- Shell of a robot joint, with the next link at its side. 1,500 a year.
- Datum: joint axis z, side axis x, crossing at 0.
- Gear unit: Ø106 flange on a face at z −33, twelve M4 on Ø96 reaching 10.5 past it; Ø84.96 rim at z −12 to −4.
- Stator: Ø85, tight, z 9 to 28; windings Ø81, z 5.5 to 31.5.
- Rear flange: Ø104 on z 30, Ø84.96 pilot, four M3 on Ø96 at ±35° and ±145° from x.
- Sliding ring: Ø115 × 3 from the mouth, z −63.
- Cap: Ø120, on a plane through z 47 that rises 15° toward +x.
- Next link, seam at x 70: socket Ø98 × 8.5, twelve radial M4 3.75 from the seam, two 4 mm dowels on Ø90 at 0° and 150° from +z toward −y.
- About 290 mm of loose wire runs from side to rear.
- 290 N m twist at the side seam; factory air, IP54.

The wire loop decides the process. It needs an oval bay 96 by 62 mm, wider than the 82 mm opening in front of it, so no straight cutter can make it. A356 is sand cast round one core that forms bay, side hollow and wire channel; patterns are cheap enough for 1,500 a year.

The bay starts 5 mm outside the stator's bore and the channel 3.5 mm outside it. The barrel is Ø120 to match the cap. Between the Ø85 bore and the outside it is 17.5 mm thick, which is heavy, but both screw circles on Ø96 need that metal.

All bores on z are machined, as they line up gear and motor. The side spigot is Ø97.9 with an 8 mm wall for the M4 threads. At 290 N m each screw sees 290 / 0.049 / 12 = 490 N, even without the dowels. The slanted rim is faced and the outside painted.

The model, in CadQuery:

```python
"""Large housing."""

from math import cos, hypot, radians, sin, sqrt
import cadquery as cq

LEAD_IN = 0.5
SPIGOT_PLAY = 0.1  # a link's spigot is this much under its socket, on the diameter; two dowels centre and clock it
DOWEL_FIT = 0.02
PITCH = {3: 0.5, 4: 0.7}
FLANGE_ANGLES = (35, 145, 215, 325)  # screws of the rear flange
CASE_FLANGE = 3
CHANNEL_FOOT = 3
BAY_ROUND = 5
SLIDING_RING = 3

# J1 to J3.
d, port_d = 120, 116
port, output, front, crown = 70, -70.5, -63, 80
seam, slant = 47, 15  # where the cap's seam crosses the axis, and its angle
blend, crotch = 20, 4
spigot_d, spigot_bore, spigot = 98, 82, 8
link_screw, link_screws = 4, 12
link_dowel, link_dowel_length, link_dowel_angles = 4, 10, (0, 150)  # a link goes on one way only
mouth_d, ring_seat_d = 108, 115
hollow, hollow_chamfer, channel, channel_width = 50, 19, 46, 26  # cable way in the port
bay_width, bay_height, bay_z, bay_from, bay_to = 96, 62, 11, 47.5, 64  # oval room for the bus's slack loop
chamber_d, floor = 110, 30  # under the cap
roller_front, roller_back = -52, -36
roller_pcd, roller_screw, roller_screws, roller_screw_length = 96, 4, 12, 25
gear_d, gear_back, gear_pilot, front_rim = 85, -2, 2, 4.5
gear_screw = 4
stack_front, deck = 9, 39
stator_d = 85
rear_pcd = 96

# Heights of the joint's pieces
link_screw_at = (front - output) / 2
roller_seat = roller_front + roller_screw + 0.5
case_seat = roller_back + CASE_FLANGE
gear_seat = gear_back - gear_pilot + front_rim
gear_room = gear_seat + gear_screw + 0.5


def corners(points):
    """An outline of (r, z) points; a third number is the chamfer of that corner."""
    out = []
    for before, here, after in zip(points[-1:] + points[:-1], points, points[1:] + points[:1]):
        if len(here) == 2:
            out.append(here)
            continue
        for other in (before, after):
            share = here[2] / hypot(other[0] - here[0], other[1] - here[1])
            out.append((here[0] + (other[0] - here[0]) * share, here[1] + (other[1] - here[1]) * share))
    return out


def turned(points, axis=(0, 1)):
    """A piece turned about the z axis, or about x with axis (1, 0)."""
    return cq.Workplane("XZ").polyline(corners(points)).close().revolve(360, (0, 0), axis)


def polar(r, angle):
    return (r * cos(radians(angle)), r * sin(radians(angle)))


def circle_of(count):
    """The angles of a screw circle, half a pitch off the x axis."""
    return [(k + 0.5) * 360 / count for k in range(count)]


def rod(diameter, z0, z1, at=((0, 0),)):
    return cq.Workplane("XY", origin=(0, 0, z0)).pushPoints(at).circle(diameter / 2).extrude(z1 - z0)


def port_plane(x):
    return cq.Plane(origin=(x, 0, 0), xDir=(0, 0, 1), normal=(1, 0, 0))


def blend_section(angle):
    """A cut through the leaf-shaped blend between barrel and port, at this angle round the port."""
    c, up = cos(radians(angle)), sin(radians(angle))
    r, p = d / 2 - 0.2, port_d / 2 - 0.2
    leg = crotch * abs(up) + blend * abs(c) * sin(radians(2 * angle)) ** 2
    x = sqrt(r ** 2 - (p * c) ** 2)
    rise = 0.85 * leg / hypot(1, p * c * c / x)
    back = sqrt(r ** 2 - ((p + rise) * c) ** 2)
    return (
        cq.Workplane(cq.Plane(origin=(0, 0, 0), xDir=(1, 0, 0), normal=(0, -up, c)))
        .bezier([(x + leg, p), (x, p), (back, p + rise)])
        .lineTo(back - 2, p - 3)
        .close()
        .val()
    )


def housing_body():
    """Barrel and port."""
    tilt = radians(slant)
    seam_plane = cq.Plane(origin=(0, 0, seam), xDir=(cos(tilt), 0, sin(tilt)), normal=(-sin(tilt), 0, cos(tilt)))
    body = (
        rod(d, front, crown)
        .union(cq.Workplane(port_plane(0)).circle(port_d / 2).extrude(port))
        .cut(cq.Workplane(seam_plane).rect(4 * d, 4 * d).extrude(2 * d))
    )
    for side in (0, 180):
        leaf = cq.Solid.makeLoft([blend_section(side + angle) for angle in range(6, 175, 12)])
        body = body.union(cq.Workplane(obj=leaf))
    return body


def tap_depth(size, engaged):
    return engaged + 1.6 * PITCH[size]


def tapped(part, size, z, depth, at):
    """Blind tapped holes from z; the sign of depth gives their way."""
    way = 1 if depth > 0 else -1
    drill_depth = abs(depth) + 2 * PITCH[size]
    return part.cut(rod(size, z, z + depth, at)).cut(rod(size - PITCH[size], z, z + way * drill_depth, at))


def housing_bores():
    """From the mouth to the chamber: sliding ring, output bearing, gear unit, stator."""
    ring = ring_seat_d / 2
    return [
        (0, front), (ring + LEAD_IN, front), (ring, front + LEAD_IN), (ring, front + SLIDING_RING),
        (mouth_d / 2, front + SLIDING_RING), (mouth_d / 2, case_seat),
        (gear_d / 2, case_seat, LEAD_IN), (gear_d / 2, gear_room),
        (stator_d / 2 - 1, gear_room), (stator_d / 2 - 1, stack_front), (stator_d / 2, stack_front),
        (stator_d / 2, floor, LEAD_IN), (chamber_d / 2, floor), (chamber_d / 2, crown), (0, crown),
    ]


def housing_cored():
    """What stays as cast inside: the port's hollow, its bay and the wires' channel."""
    bay = (
        cq.Workplane(port_plane(bay_from))
        .moveTo(bay_z, 0)
        .ellipse(bay_height / 2, bay_width / 2)
        .extrude(bay_to - bay_from)
        .edges("%ELLIPSE")
        .fillet(BAY_ROUND)
        .cut(rod(2 * hollow - 1, front, CHANNEL_FOOT))
    )
    # a window to the chamber, where the wall would run out too thin to cast
    window_plane = port_plane(bay_from + BAY_ROUND)
    window = (
        cq.Workplane(window_plane)
        .moveTo(bay_z, 0)
        .ellipse(bay_height / 2, bay_width / 2)
        .extrude(-2 * BAY_ROUND)
        .intersect(
            cq.Workplane(window_plane)
            .moveTo(floor + 2 + bay_height / 2, 0)
            .rect(bay_height, bay_width * 2 / 3)
            .extrude(-2 * BAY_ROUND)
        )
    )
    end = port + spigot
    port_hollow = turned(
        [(hollow, 0), (end, 0), (end, spigot_bore / 2), (hollow, spigot_bore / 2, hollow_chamfer)], axis=(1, 0)
    )
    wire_channel = (
        cq.Workplane("XY", origin=((channel + port) / 2, 0, CHANNEL_FOOT))
        .rect(port - channel, channel_width)
        .extrude(spigot_bore / 2 - 3 - CHANNEL_FOOT)
        .edges("|Z")
        .fillet(4)
    )
    return bay.union(window).union(port_hollow).union(wire_channel)


spigot_r = (spigot_d - SPIGOT_PLAY) / 2
part = (
    housing_body()
    .union(turned([(port, spigot_r), (port + spigot, spigot_r, LEAD_IN), (port + spigot, 0), (port, 0)], axis=(1, 0)))
    .cut(turned(housing_bores()))
    .cut(housing_cored())
)

# Holes for gear unit and rear flange
part = tapped(
    part, roller_screw, case_seat, tap_depth(roller_screw, roller_seat + roller_screw_length - case_seat),
    [polar(roller_pcd / 2, a) for a in circle_of(roller_screws)],
)
part = tapped(
    part, 3, floor, -tap_depth(3, 16 - deck + floor),
    [polar(rear_pcd / 2, a) for a in FLANGE_ANGLES],
)

# Radial screws of the spigot
for angle in circle_of(link_screws):
    across, up = sin(radians(angle)), cos(radians(angle))
    outward = cq.Plane(origin=(port + link_screw_at, 0, 0), xDir=(1, 0, 0), normal=(0, -across, up))
    part = part.cut(
        cq.Workplane(outward)
        .workplane(offset=spigot_bore / 2 - 1)
        .circle(link_screw / 2)
        .extrude((spigot_d - spigot_bore) / 2 + 2)
    )

# Blind dowel holes in the spigot's end, with the drill's point
dowel_d, dowel_depth = link_dowel - DOWEL_FIT, link_dowel_length / 2
dowel_hole = turned(
    [(0, -dowel_depth - 0.3 * dowel_d), (dowel_d / 2, -dowel_depth), (dowel_d / 2, 1), (0, 1)]
).val()
part = part.cut(
    cq.Workplane(port_plane(port + spigot))
    .pushPoints([polar((spigot_d + spigot_bore) / 4, a) for a in link_dowel_angles])
    .eachpoint(lambda loc: dowel_hole.moved(loc), True)
)

result = part
```
